At the end of a torch stand's arm a wrist lets the welding torch be set at any angle and locked by hand. This part is the fixed half of that wrist.

- Arm: 20 mm steel bar with an end bore 15 mm across and 15.5 deep. A 4 mm hole crosses it 7 mm from the end.
- Torch holder: aluminium shank of 30 mm, its axis square to the arm's, 23 mm beyond the arm's end. A shoulder and a circlip leave 18.2 mm along the shank.
- The shank turns freely when slack and must hold 2 N m when locked, without tools.
- The pin hole in the arm runs parallel to the shank.
- Torch and cable weigh 20 N.
- Resetting happens many times a day, amid dust.
- 300 a year.

The wrist is reset often against an aluminium shank. Aluminium on aluminium would gall, so the eye is brass, nickel plated. Ring, lug and spigot meet at different angles, which suits an investment casting. It is cast as a full disc and then bored.

The ring is 42 across and 18 wide, which leaves 0.2 mm end play. Its bore is 30.05, so the shank turns freely inside a 6 mm wall.

A lug at 125° from the arm is slit 2 mm wide. An M6 thread in one half and a clearance hole in the other, 28 mm from the centre, take a wing screw. About 1 kN by hand gives at least 2 x 0.15 x 1,000 x 0.015 = 4.5 N m, over twice the need.

A 17.6 mm neck ends in a shoulder against the arm. Beyond it a 14.7 mm spigot, 15 long, enters the bore, and a 4 mm cross hole takes a pin that stops it turning or pulling out.

The model, in FreeCAD:

```python
"""Arm eye. The origin is the middle of the ring, on the shank's axis; x points to the arm, whose end lies at x = 23, and z runs along the shank."""

import FreeCAD as App
import Part
from FreeCAD import Vector

CLEAR = {2.5: 2.9, 3: 3.4, 4: 4.5, 5: 5.5, 6: 6.6, 8: 9}
ARM_FROM = 158
EYE_X = 135
SLIT = 2
EYE_D, EYE_W, EYE_SPIGOT, EYE_PIN, EYE_PIN_D, EYE_LUG_ANGLE, EYE_LUG_R, EYE_SCREW_R = 42, 18, 15, 7, 4, 125, 36, 28
SHANK_D = 30
THROUGH = 100


def holes(shape, points, d, depth=None, plane=App.Placement()):
    """Round holes from a plane downward; without a depth, right through."""
    for x, y in points:
        if depth:
            hole = Part.makeCylinder(d / 2, depth, Vector(x, y, -depth))
        else:
            hole = Part.makeCylinder(d / 2, 2 * THROUGH, Vector(x, y, -THROUGH))
        shape = shape.cut(hole.transformed(plane.toMatrix()))
    return shape


def facing(origin, normal):
    return App.Placement(origin, App.Rotation(Vector(0, 0, 1), normal))


ARM_SOCKET = 15
EYE_SHOULDER, EYE_LUG_W, EYE_SPIGOT_D = ARM_FROM - EYE_X, 18, ARM_SOCKET - 0.3
EYE_LUG = App.Placement(Vector(0, 0, 0), App.Rotation(Vector(0, 0, 1), EYE_LUG_ANGLE))
EYE_SCREW = facing(EYE_LUG.multVec(Vector(EYE_SCREW_R, -EYE_LUG_W / 2, 0)),
                   EYE_LUG.Rotation.multVec(Vector(0, -1, 0)))


def arm_eye_casting():
    ring = Part.makeCylinder(EYE_D / 2, EYE_W, Vector(0, 0, -EYE_W / 2))
    lug = Part.makeBox(EYE_LUG_R, EYE_LUG_W, EYE_W - 2, Vector(0, -EYE_LUG_W / 2, -EYE_W / 2 + 1))
    # upright edges at the lug's outer end
    corners = [e for e in lug.Edges
               if e.CenterOfMass.x > EYE_LUG_R - 0.01 and abs(e.CenterOfMass.z) < 0.01]
    lug = lug.makeFillet(3, corners).transformed(EYE_LUG.toMatrix())
    shoulder = Part.makeCylinder(EYE_W / 2 - 0.2, EYE_SHOULDER, Vector(0, 0, 0), Vector(1, 0, 0))
    spigot = Part.makeCylinder(EYE_SPIGOT_D / 2, EYE_SHOULDER + EYE_SPIGOT, Vector(0, 0, 0), Vector(1, 0, 0))
    return ring.fuse(lug).fuse(shoulder).fuse(spigot).removeSplitter()


eye = arm_eye_casting()
eye = holes(eye, [(0, 0)], SHANK_D + 0.05)
slit = Part.makeBox(EYE_LUG_R, SLIT, EYE_W, Vector(0, -SLIT / 2, -EYE_W / 2))
eye = eye.cut(slit.transformed(EYE_LUG.toMatrix()))
eye = holes(eye, [(0, 0)], 6, EYE_LUG_W, EYE_SCREW)
eye = holes(eye, [(0, 0)], CLEAR[6], EYE_LUG_W / 2, EYE_SCREW)
eye = holes(eye, [(EYE_SHOULDER + EYE_PIN, 0)], EYE_PIN_D)

result = eye.removeSplitter()
Part.show(result)
```
